To keep a duct cutter shut in the tool bag, this part joins the tips of its two handles. It turns on a 3 mm spring pin (3.5 mm when free) across a channel 14.0 mm wide in the moving handle. From the pin, with the tool shut, a fixed post 4 mm in diameter stands at (20.2, 4.5), in a slot 10.4 mm wide in the other handle. The handles can be squeezed 3.4 mm closer at the post, and the user should be able to work the part there too. A spring pushes the handles apart with only about 2 N at this point. A curved washer, 7 mm outside and 0.7 mm high as fitted, brakes it so that it stays where the thumb leaves it, about 99° away when open. It sees rain, mud and frost; 20,000 a year.

With 2 N to hold, strength isn't the issue; knocks, wet and cost are. I mould it in PA6-GF30, which needs no coating.

The body is 13.6 mm wide to fill the channel, and the hook narrows to 8.6 mm to enter the 10.4 mm slot. The hook's mouth is 4.4 mm wide, 0.2 mm clear of the tapered post on each side at mid-width, and is lengthened by the 3.4 mm that the post moves in a squeeze. A lip closes it, so the spring load keeps it caught, and the sloping tip leads it in.

The thumb piece would be a thick lump that sinks as it cools. A pocket from the rear hollows it out and leaves a 1.8 mm skin at the front. The bore is 3.6 mm, to turn freely even on a pin at its free size. Round it, a recess 7.2 mm across and 0.4 mm deep holds the washer, which stands 0.3 mm proud and rubs on the channel's wall.

CAD program (FreeCAD, mm):

```python
"""Latch, drawn about its pin, with z = 0 at mid-width and +z toward the front.

HINGE (the moving handle's), LATCH_PIN and LATCH_POST count from the blade's pivot instead.
"""

import FreeCAD as App
import Part
from FreeCAD import Vector
from math import radians, sin, tan


HINGE = Vector(-47, -21, 0)
LATCH_PIN = Vector(-14.7, -167.5, 0)
HANDLE_SHUT = 1.3
POST_R = 2
LATCH_POST = Vector(5.5, -163, 0)
LATCH_HALF = 6.8
HOOK_HALF = 4.3
LATCH_WALL = 1.8
LATCH_BORE, WASHER_RECESS = 3.6, 0.4  # the bore clears an ISO 8752 pin at its free size of 3.5
LATCH_WASHER = (7, 3.7, 0.7)  # the curved spring washer that brakes the latch: outside, bore and fitted height
LATCH_THUMB = [(-3.6, -3.2, 3), (13, -3.7, 1), (13, 3.3, 1), (10, 4.8, 8), (4.5, 5.6, 5), (-3.6, 2.6, 3)]
LATCH_POCKET = [(3.6, -1.6, 0.8), (11.2, -1.8, 0.8), (11.2, 2.1, 0.8), (9.3, 3, 5), (3.6, 3.6, 0.8)]
LATCH_HOOK = [(12, -3.5, 0), (19.5, -3.5, 4), (24.7, 1.2, 3), (24.7, 4.5, 8), (23, 8.6, 1), (21.4, 8.6, 0.5), (20.2, 7.2, 0.3), (20.4, 4.5, 0),
              (16, 1.7, 0), (12, 3.2, 0)]


def outline(corners, z, inset):
    """A wire from counter-clockwise corners (x, y, radius), with its sides moved in by inset."""
    points = [Vector(x, y, z) for x, y, _ in corners]
    bends = []
    for i, (_, _, radius) in enumerate(corners):
        back = (points[i - 1] - points[i]).normalize()
        ahead = (points[(i + 1) % len(points)] - points[i]).normalize()
        corner = points[i] + (back + ahead) * (inset / ahead.cross(back).z)
        if radius:
            radius -= inset
            half = back.getAngle(ahead) / 2
            inward = (back + ahead).normalize()
            bends.append((
                corner + back * (radius / tan(half)),
                corner + inward * (radius / sin(half) - radius),
                corner + ahead * (radius / tan(half)),
            ))
        else:
            bends.append((corner, None, corner))

    edges = []
    for (start, middle, end), following in zip(bends, bends[1:] + bends[:1]):
        if middle is not None:
            edges.append(Part.Arc(start, middle, end).toShape())
        edges.append(Part.makeLine(end, following[0]))
    return Part.Wire(edges)


def tapered(corners, z, height):
    """A solid that rises from z and narrows by 1 degree a side."""
    inset = height * tan(radians(1))
    return Part.makeLoft([outline(corners, z, 0), outline(corners, z + height, inset)], True, True)


def slot_outline(start, end, radius, z):
    """A round-ended wire about the line from start to end."""
    along = (end - start).normalize() * radius
    across = Vector(-along.y, along.x, 0)
    lift = Vector(0, 0, z)
    start, end = start + lift, end + lift
    return Part.Wire([
        Part.makeLine(start - across, end - across),
        Part.Arc(end - across, end + along, end + across).toShape(),
        Part.makeLine(end + across, start + across),
        Part.Arc(start + across, start - along, start - across).toShape(),
    ])


def latch_core():
    """The pocket that keeps the latch's wall even; it opens to the rear."""
    return tapered(LATCH_POCKET, -LATCH_HALF, 2 * LATCH_HALF - LATCH_WALL)


thumb = tapered(LATCH_THUMB, 0, LATCH_HALF)
front = max(thumb.Faces, key=lambda face: face.CenterOfMass.z)
thumb = thumb.makeFillet(0.5, front.Edges)

# the slot that the post runs in, widening towards the hook's side
seated, squeezed = (
    HINGE + App.Rotation(Vector(0, 0, 1), -angle).multVec(LATCH_POST - HINGE) - LATCH_PIN
    for angle in (0, HANDLE_SHUT)
)
slot_radius = POST_R + 0.2
slot = Part.makeLoft(
    [
        slot_outline(squeezed, seated, slot_radius, 0),
        slot_outline(squeezed, seated, slot_radius + HOOK_HALF * tan(radians(1)), HOOK_HALF),
    ],
    True,
    True,
)
hook = tapered(LATCH_HOOK, 0, HOOK_HALF).cut(slot)

half_latch = thumb.fuse(hook)
latch = half_latch.fuse(half_latch.mirror(Vector(0, 0, 0), Vector(0, 0, 1))).removeSplitter()
latch = latch.cut(latch_core())

top = Vector(0, 0, LATCH_HALF)
down = Vector(0, 0, -1)
bore = Part.makeCylinder(LATCH_BORE / 2, 2 * LATCH_HALF, top, down)
recess = Part.makeCylinder((LATCH_WASHER[0] + 0.2) / 2, WASHER_RECESS, top, down)
latch = latch.cut(bore.fuse(recess)).removeSplitter()

result = latch
Part.show(result)
```
